This is the inner skin of a domed, powered lid over a cargo bin; 300 a year. Datum: the lid's axis, z 0 at the flat underside that closes on the bin, hinge toward +y.

The outer dome is bonded round it. The dome's inside is a cone of radius 218.6 at z −12 that leans in by 27 degrees. Below, the flat carries a rubber seal from radius 151 to 159, and lands on two stops at radius 195. On top, a metal horseshoe (radius 150 to 206, 75 degrees each side of the rear) is bonded on. Its four M4 countersunk screws, heads 9 across, are driven from below at (±55.3, 162) and (±55.3, 188) and must clamp metal only.

A lug hangs from the horseshoe at x 6 to 42, y 186.5 to 201.5. Beside it, from x 0, a link swings rearward as the lid opens. A catch is held by M4 screws at (15, −187) and (29, −187). Beyond radius 207, keep the rear clear for x ±114. Tall orders need 40 mm of extra headroom.

It is a wide, shallow skin that guests see, so I vacuum form it from ABS and rout the openings. At 2.4 mm it stays light, and the horseshoe takes the hinge's load.

The rim turns down to z −11.5 and leans with the dome, 0.15 mm inside it. That gap is the glue line, and the cone centres the two parts as they come together.

The middle rises in a recess that gives 46.6 mm of headroom. It starts at radius 144, just inside the horseshoe, and leans in strongly, so it draws easily. The ring left round it is flat for seal and stops.

The four screw ports are 10 mm, so the 9 mm heads pass through and seat in the metal; plastic under them would creep and let the hinge loosen. The lug's window runs from x −1 to 44 and back to y 220, which gives the link its swing. The catch's screws get 4.5 mm holes and do clamp the skin.

The model, in CadQuery:

```python
"""Lid liner, drawn at its height in the robot: the flat underside, z 0 in the brief, lies at z = 731 (LINER_Z) here."""

import math
import cadquery as cq

WALL = 3  # vacuum-formed ABS
THIN_WALL = 2.4  # bin and lid liner
CROWN_Z, CROWN_R, DOME_Z, DOME_R = 719, 222, 663, 223  # a cone that runs into a sphere
CROWN_LEAN = math.degrees(math.atan2(CROWN_Z - DOME_Z, CROWN_R) + math.acos(DOME_R / math.hypot(CROWN_R, CROWN_Z - DOME_Z)))
GLUE = 0.15
CLEAR = {3: 3.4, 4: 4.5, 5: 5.5, 6: 6.6}  # clearance holes; a tapped hole is drawn at its thread's diameter
SIDES = (1, -1)
LINER_Z = 731
ON_LINER = LINER_Z + THIN_WALL
LINER_R = CROWN_R - (WALL + GLUE) / math.cos(math.radians(CROWN_LEAN))
LINER_TOP = 780
FOOT_R, SHOULDER_R = 144, 110  # the raised middle, at its foot and at its top
LEAF_W = 14
BAND_LEAF_X = 40
LID_LEAF_X = BAND_LEAF_X + LEAF_W + 1.3
LID_LEAF_SCREWS, SCREW_PORT = [(s * LID_LEAF_X, y) for s in SIDES for y in (162, 188)], 10
BACKING_R = (150, 206)
HINGE_NOTCH = 114
LUG_WINDOW = (-1, 44, 184, 220)  # in the liner: x from, to; y from, to
LATCH_Y = -187
STRIKER_SCREWS = (15, 29)


def skin(wall=0, past=0):
    """The solid inside the liner's skin, wall further in, and carried on past the rim."""
    lean = math.radians(CROWN_LEAN)
    flank = math.atan2(FOOT_R - SHOULDER_R, LINER_TOP - ON_LINER)
    step = wall * (1 / math.cos(flank) - math.tan(flank))
    low, flat, top = CROWN_Z + 0.5 - past, ON_LINER - wall, LINER_TOP - wall

    def rim_r(z):
        return LINER_R - (z - CROWN_Z) * math.tan(lean) - wall / math.cos(lean)

    rim, foot, shoulder = (rim_r(flat), flat), (FOOT_R - step, flat), (SHOULDER_R - step, top)
    profile = cq.Sketch().polygon([(0, low), (rim_r(low), low), rim, foot, shoulder, (0, top), (0, low)])
    # the corners keep their centres
    for (x, y), radius in ((rim, 6 - wall), (foot, 4 + wall), (shoulder, 30 - wall)):
        profile = profile.vertices(cq.NearestToPointSelector((x, y, 0))).fillet(radius).reset()
    return cq.Workplane("XZ").placeSketch(profile).revolve(360, (0, 0, 0), (0, 1, 0))


CUT_Z, CUT_H = CROWN_Z - 1, ON_LINER + 1 - (CROWN_Z - 1)


def cutter(x=0, y=0):
    """A workplane below the rim, for cutters CUT_H high."""
    return cq.Workplane("XY", origin=(x, y, CUT_Z))


def slot(x0, x1, y0, y1):
    return cutter((x0 + x1) / 2, (y0 + y1) / 2).rect(x1 - x0, y1 - y0).extrude(CUT_H)


STRIKER_HOLES = [(x, LATCH_Y) for x in STRIKER_SCREWS]

hinge_notch = (
    slot(-HINGE_NOTCH, HINGE_NOTCH, BACKING_R[0], CROWN_R + 6)
    .cut(cutter().circle(BACKING_R[1] + 1).extrude(CUT_H))
    .edges("|Z")
    .edges("<Y")
    .fillet(4)
)
lug_window = slot(*LUG_WINDOW).edges("|Z").fillet(4)

result = (
    skin()
    .cut(skin(THIN_WALL, 1))
    .cut(hinge_notch)
    .cut(lug_window)
    .cut(cutter().pushPoints(LID_LEAF_SCREWS).circle(SCREW_PORT / 2).extrude(CUT_H))
    .cut(cutter().pushPoints(STRIKER_HOLES).circle(CLEAR[4] / 2).extrude(CUT_H))
)
```
